A robot's wrist brake works by dropping a 4 mm steel pin into the path of this rotor, 23 mm from the motor's axis. The rotor sits on a 17.9 mm shaft between two bronze washers of 25 mm outside diameter, pressed together with 45 N; it normally turns with them and slips once it's caught. The motor may be running at 3,030 rpm, and the pin drops by 3 mm, starting 1 mm above the rotor. Fixed posts stand 26 mm from the axis. Three wrists to an arm make 12,000 a year.

The pin strikes at full speed, so the rotor should be light and its arms should spring. Four spokes on a 25 mm hub, 2 mm thick, store only about 0.08 J.

The spokes taper from 5 mm at the root to 2.8 at the tip, with R5 at the root, so the bending spreads along them. I estimate 1,030 MPa in the blow, still to be tested. That calls for 42CrMo4, blanked, hardened and ground flat for the washers. The spokes end at 25 mm radius, level with the pin's outer edge and 1 mm inside the posts.

Between two spokes the pin has about 29 mm of free path, or 4 ms at full speed, to drop in. The 18.1 mm bore is plain, so the star can slip: 2 × 0.3 × 45 × 0.0108 = 0.29 N m.

CAD program (CadQuery, mm):

```python
"""Small brake star."""

import math

import cadquery as cq

STAR_T, SPOKE_CORNER = 2, 0.8  # brake star


class Small:
    """Sizes of a joint module. Its origin is where joint and port axes cross; the lid is at +z, the port at +x."""

    STAR_D = 18
    STAR_HUB_R = 12.5
    SPOKES, SPOKE_R, SPOKE_W, SPOKE_FILLET = 4, 25, (5, 2.8), 5


SMALL = Small()
j = SMALL

root, tip = (width / 2 for width in j.SPOKE_W)
spoke = (
    cq.Workplane("XY")
    .polyline([(j.STAR_HUB_R - 1, -root), (j.SPOKE_R, -tip), (j.SPOKE_R, tip), (j.STAR_HUB_R - 1, root)])
    .close()
    .extrude(STAR_T)
    .edges("|Z and >X")
    .fillet(SPOKE_CORNER)
)

star = cq.Workplane("XY").circle(j.STAR_HUB_R).extrude(STAR_T)
for i in range(j.SPOKES):
    star = star.union(spoke.rotate((0, 0, 0), (0, 0, 1), i * 360 / j.SPOKES))

# Where the spokes meet the hub
star = (
    star.edges("|Z")
    .filter(lambda e: math.hypot(e.Center().x, e.Center().y) < j.STAR_HUB_R + 1)
    .fillet(j.SPOKE_FILLET)
)

result = star.cut(cq.Workplane("XY").circle(j.STAR_D / 2 + 0.05).extrude(STAR_T))
```
